Under each vacuum table of a router lies a steel collecting pipe, 114.3 outside with a 3 wall. At its rear end it has to step down to a short steel spigot, 76.1 outside with a 3 wall, on the same axis, over which a 3 inch hose is pushed.

- Join the two airtight at 0.8 bar below atmosphere.
- The part may not stand out past the pipe's outside, as the hose's cuff and clip need the room.
- The pipe, the spigot and the rest of the table's frame are welded and painted together.
- 60 a year.

A bought reducer would do, but it is long and has to be butt-welded at both ends. A flat ring closes the step in 3 mm of length and comes off the laser with other plate work.

The ring is S235, 108 outside, so it slips into the pipe's 108.3 bore and can be set a little inside the end, where the weld has a corner to fill. Its hole is 76.4 for the 76.1 spigot. With both tubes at their nominal sizes, that leaves 0.15 all round at both joints, close enough to weld tight without a jig for centring.

Ordinary welded tube may be 1% off in diameter, though, and has a seam bead inside. A spigot of 76.86 is 0.46 too big for the hole, and a pipe of 113.16 has a bore of 107.16, 0.84 too small for the ring even without the bead. So a ring cut to the nominal sizes may not go in. Each batch of tube is therefore measured before its rings are cut, and its smallest bore and largest spigot are put into the program, which makes the ring 0.3 smaller than the one and its hole 0.3 larger than the other. Until then it draws the ring for nominal tube. The pipe's designer is asked to have the bead ground flush over the last 10 mm of the pipe, which is further than the ring goes in.

At 3 thick it matches both walls, so one welding setting suits all three pieces. The vacuum presses on it with at most 0.08 x 9,160 mm² = 730 N, which is under 1 MPa of shear round the rim.

The model, in CadQuery:

```python
"""Manifold end."""

import cadquery as cq

MANIFOLD = (114.3, 3)
SPIGOT = (76.1, 3)
# Nominal here; put in what each batch of tube measures before its rings are cut
SMALLEST_BORE, LARGEST_SPIGOT = MANIFOLD[0] - 2 * MANIFOLD[1], SPIGOT[0]

result = (
    cq.Workplane("XY")
    .circle((SMALLEST_BORE - 0.3) / 2)
    .circle((LARGEST_SPIGOT + 0.3) / 2)
    .extrude(MANIFOLD[1])
)
```
